For transport, a motor's shaft end needs a cover that a fitter pulls off by hand and throws away. It must stay on when the carton is dropped, without tape or tools.

The shaft end is 11 mm across and 23 long, measured forward from a shoulder of 15 mm diameter. A key, 4 wide, lies in it from 3.5 to 19.5 mm ahead of the shoulder and rises to 7.0 from the axis, so shaft and key together fill a circle of about 12.75. The ground surface must not be scratched. Behind the shoulder, the nearest fixed part of the motor lies 1 mm away. The covers may meet frost and summer heat in a truck. We ship 600 motors a year and the piece should cost next to nothing.

Grip has to come from the material, so the cap is soft polyethylene, moulded. It stretches over the key, does not mark ground steel and stays tough in frost.

The bore tapers from 12.6 at the mouth to 12.2 at the closed end. Against a 12.75 circle it is about 0.2 tight at the near end of the key and 0.45 at the far end, so its grip grows as it is pushed home. A 1 mm radius at the mouth leads it over the key. The taper also lets the piece leave its core.

Walls are 1.2 to 1.3 mm, thin enough to go oval round the key. The cap is 26.5 long with a 1 mm end, which leaves 2.5 mm of air before the shaft's tip to take a knock. An 18 mm collar gives the fingers an edge to pull.

The part in FreeCAD (millimetres):

```python
"""Shaft cap."""

import FreeCAD as App
import Part
from FreeCAD import Vector

CAP_D, CAP_TIP_D, CAP_L, CAP_TIP_R, CAP_COLLAR_D, CAP_WALL = 15.2, 14.6, 26.5, 2.5, 18, 1
CAP_MOUTH_D = 12.6
CAP_BORE_D = 12.2
CAP_LEAD_IN_R = 1

points = [(0, -CAP_L), (CAP_TIP_D / 2, -CAP_L), (CAP_D / 2, -CAP_WALL), (CAP_COLLAR_D / 2, -CAP_WALL), (CAP_COLLAR_D / 2, 0),
          (CAP_MOUTH_D / 2, 0), (CAP_BORE_D / 2, CAP_WALL - CAP_L), (0, CAP_WALL - CAP_L)]
section = Part.Face(Part.makePolygon([Vector(x, 0, z) for x, z in points + points[:1]]))
cap = section.revolve(Vector(0, 0, 0), Vector(0, 0, 1), 360)

for corner, radius in (((CAP_TIP_D / 2, -CAP_L), CAP_TIP_R), ((CAP_BORE_D / 2, CAP_WALL - CAP_L), CAP_TIP_R - CAP_WALL),
                       ((CAP_D / 2, -CAP_WALL), 0.8), ((CAP_MOUTH_D / 2, 0), CAP_LEAD_IN_R)):
    edges = [e for e in cap.Edges if isinstance(e.Curve, Part.Circle)
             and abs(e.Curve.Radius - corner[0]) < 1e-4 and abs(e.CenterOfMass.z - corner[1]) < 1e-4]
    cap = cap.makeFillet(radius, edges)

result = cap
Part.show(result)
```
